If the controller fails, this block halts a robot's turntable at both ends of its swing, taking 7.8 kN from either side through rubber-like buffers, 20 mm across and 20 long, with M6 studs 10 mm long. It stands in a pocket of the iron base, 30 × 120 mm with 7 mm corners and 9 deep, with two M12 threads 90 mm apart along it. Taking the middle of the pocket's floor as datum, the turntable's lugs come along the pocket's length and must meet the buffers 40 mm short of the middle; they fill the heights from 25 to 71 mm, from 7 mm outside the datum to 18 mm inside it, where the turntable's edge runs past. The maker needs 300 a year.

The block is milled from flat steel bar, C45. The foot is 0.1 mm smaller than the pocket each way, so it drops in and the pocket's end takes the push.

The post is 40 mm wide. With a 20 mm buffer on each side, the lugs meet the buffers 40 mm from the middle as asked, and squeeze them from there. Four M6 holes would be two too many: two threads run right through the post, at 36 and 57 mm, and take a buffer from each side. They lie 5 mm toward the turntable, in the middle of the lugs' width.

At the root of the post the moment is 7.8 kN × 23.5 mm = 183 N m. On a 30 × 40 mm section that is 23 MPa.

The foot is 23 mm thick, which leaves 2 mm under the passing lugs. The M12 heads therefore sit in counterbores 12 mm deep, flush with the foot.

The model, in build123d:

```python
"""Stop block."""

from typing import NamedTuple
from build123d import *

UP = (0, 0, 1)
FRONT = (1, 0, 0)
FAR = (0, 1, 0)
NEAR = (0, -1, 0)
ABOVE = (Align.CENTER, Align.CENTER, Align.MIN)
BELOW = (Align.CENTER, Align.CENTER, Align.MAX)


def on(way, x=0, y=0, z=0):
    """A place whose own z axis points along way, out of a face."""
    return Location(Plane((x, y, z), x_dir=FAR if way[0] else FRONT, z_dir=way))


def spots(at, points):
    return [at * Pos(u, v) for u, v in points]


class Holes(NamedTuple):
    at: list
    d: float
    depth: float
    kind: str = "drill"  # drill, tap, ream, spotface, bore, or seat: a bore that fits, with a lead-in
    pitch: float = 0  # of a fine thread


WIDE_FIT = 0.1  # the foot's play in its pocket, over the whole length and the whole width
LEAD_IN = 0.5
CLEAR = {3: 3.4, 4: 4.5, 5: 5.5, 6: 6.6, 8: 9, 10: 11, 12: 13.5}
STOP_X, STOP_Z, STOP_TOP, STOP_T, STOP_POST = -261, 163, 231, 30, 40
STOP_L = 120
STOP_FOOT = 23
STOP_SCREWS = 90
BUFFER_R = 256
BUFFER_Z = (199, 220)
STOP_SPOTS = [(0, -STOP_SCREWS / 2), (0, STOP_SCREWS / 2)]
STOP_HOLES = {
    "screw heads": Holes(spots(on(UP, z=STOP_FOOT), STOP_SPOTS), 20, 12, "spotface"),
    "screw holes": Holes(spots(on(UP, z=STOP_FOOT), STOP_SPOTS), CLEAR[12], STOP_FOOT),
    "buffer threads": Holes([on(NEAR, -BUFFER_R - STOP_X, -STOP_POST / 2, z - STOP_Z) for z in BUFFER_Z], 6, STOP_POST, "tap"),
}


def rounded(length, width, radius):
    with BuildSketch() as shape:
        RectangleRounded(length, width, radius)
    return shape.sketch


def prism(at, shape, height, taper=0, mode=Mode.ADD):
    extrude(Plane(at) * shape, amount=height, taper=taper, mode=mode)


def machine(holes):
    for hole in holes.values():
        with Locations(*hole.at):
            Cylinder(hole.d / 2, hole.depth, align=BELOW, mode=Mode.SUBTRACT)
            if hole.kind == "seat":
                Cone(hole.d / 2, hole.d / 2 + LEAD_IN, LEAD_IN, align=BELOW, mode=Mode.SUBTRACT)


def stop_foot(play=0):
    return rounded(STOP_T - play, STOP_L - play, 7)


with BuildPart() as block:
    prism(on(UP), stop_foot(WIDE_FIT), STOP_FOOT)
    Box(STOP_T - WIDE_FIT, STOP_POST, STOP_TOP - STOP_Z, align=ABOVE)
    machine(STOP_HOLES)

result = block.part
```
